A cabinet bay 423.8 mm wide and 592.4 high, between two posts, needs a door that also houses the air-service unit; 20 a year. Counting from the hinge post's face and the bay's floor, the 8 mm pivots stand at top and bottom, 14.5 across and 13 behind the frame's front; a 19 mm cam lock with 17 mm flats sits 394.2 across and 374.3 up; and a box for the air unit, 300 wide, 250 high and 100 deep, opens through the door with its centre 212.9 across and 183.3 up. Box and unit weigh about 3 kg. The door must open past 90°, and since it has no handle, a hand must be able to pull it from an opening near the lock.

The door is a shallow tray of 1.52 mm DC01, 416.8 x 588.4, with 20 mm flanges on all four sides. The flanges stiffen a sheet that has lost much of its middle to the 300 x 250 opening, and the upper and lower ones carry the pivots in 8.3 holes.

The gaps follow from the swing. The pivot lies 10 in from both the face and the edge, so even a sharp corner would turn on a radius of 14.1, and the post is 14.5 away. That leaves 4.5 at the hinge, 2.5 at the lock side and 2 at top and bottom.

The lock's hole has flats, so the lock cannot turn. Beside it, 42 nearer the hinge, a 36 x 90 hole takes the hand.

Laser and brake need no special tools for 20 doors. The edges of both large openings are broken by 0.4, the air unit's box is welded in, and the whole is powder-coated.

The model, in CadQuery:

```python
"""Front door. The origin is the middle of its outer face; x runs toward the pivots, y up and z into the cabinet.

The constants count heights from the room's floor, 170.7 below the bay's, and places across (those in Y) from the cabinet's middle, 449.2 from the hinge post's face.
"""

import cadquery as cq

EDGE_BREAK = 0.4  # chamfer on cut edges that a hand meets
SHEET = 1.52
TABLE = 840  # top plate's face above the floor
FRAME_W = 1000
TUBE = 50.8
PLATE_T = 18.6
PAD_T = 7.5
FRAME_TOP = TABLE - PLATE_T - PAD_T
FOOT_PLATE_T = 15.88
FOOT_PLATE_Z = 104
FRAME_LOW = FOOT_PLATE_Z + FOOT_PLATE_T
END_RAIL = FRAME_W - 2 * TUBE
BAY_LOW, BAY_TOP = FRAME_LOW + TUBE, FRAME_TOP - TUBE
BAY_H, BAY_Z = BAY_TOP - BAY_LOW, (BAY_TOP + BAY_LOW) / 2
DOOR_GAP, HINGE_GAP, DOOR_FLANGE, PIVOT_IN, DOOR_LIFT = 2.5, 4.5, 20, 10, 2
DOOR_W, DOOR_H = (END_RAIL - TUBE) / 2 - DOOR_GAP - HINGE_GAP, BAY_H - 2 * DOOR_LIFT
DOOR_Y = TUBE / 2 + DOOR_GAP + DOOR_W / 2
PIVOT_Y = DOOR_Y + DOOR_W / 2 - PIVOT_IN
PIVOT_D = 8
LATCH_Y = 55
LATCH_Z = 545
LATCH_D = 19
LATCH_FLATS = 17
HAND_HOLE_Y, HAND_HOLE = 97, (36, 90)
OPENING_Z = 354
RECESS = (300, 250)


def channel(plane, span, run, t, depth):
    """A sheet with a flange bent up at both ends of its span, to an inner radius of t."""
    bend = 2 * t
    u = span / 2
    return (
        cq.Workplane(plane)
        .moveTo(-u, depth)
        .lineTo(-u, bend)
        .tangentArcPoint((bend, -bend))
        .lineTo(u - bend, 0)
        .tangentArcPoint((bend, bend))
        .lineTo(u, depth)
        .lineTo(u - t, depth)
        .lineTo(u - t, bend)
        .tangentArcPoint((-t, -t))
        .lineTo(-u + bend, t)
        .tangentArcPoint((-t, t))
        .lineTo(-u + t, depth)
        .close()
        .extrude(run / 2 - bend, both=True)
    )


def tray(w, h, t, depth):
    """A sheet with its outer face on z = 0 and flanges bent up at its x and y sides."""
    return channel("XZ", w, h, t, depth).union(channel("YZ", h, w, t, depth))


def cut_opening(body, w, h, x, y):
    """Cuts an opening with round corners through the sheet and chamfers its edges."""
    opening = (
        cq.Workplane()
        .box(w, h, SHEET, centered=(True, True, False))
        .edges("|Z")
        .fillet(1)
        .translate((x, y, 0))
    )
    around = cq.selectors.BoxSelector(
        (x - w / 2 - 1, y - h / 2 - 1, -1),
        (x + w / 2 + 1, y + h / 2 + 1, SHEET + 1),
    )
    return body.cut(opening).edges(around).edges("not |Z").chamfer(EDGE_BREAK)


def make_front_door():
    door = tray(DOOR_W, DOOR_H, SHEET, DOOR_FLANGE)

    pivots = (
        cq.Workplane("XZ")
        .center(PIVOT_Y - DOOR_Y, PIVOT_IN)
        .circle((PIVOT_D + 0.3) / 2)
        .extrude(DOOR_H, both=True)
    )
    door = door.cut(pivots)

    door = cut_opening(door, *RECESS, 0, OPENING_Z - BAY_Z)
    door = cut_opening(door, *HAND_HOLE, HAND_HOLE_Y - DOOR_Y, LATCH_Z - BAY_Z)

    latch = (
        cq.Workplane()
        .circle(LATCH_D / 2 + 0.15)
        .extrude(SHEET)
        .intersect(cq.Workplane().rect(LATCH_FLATS + 0.3, 2 * LATCH_D).extrude(SHEET))
        .translate((LATCH_Y - DOOR_Y, LATCH_Z - BAY_Z, 0))
    )
    return door.cut(latch)


result = make_front_door()
```
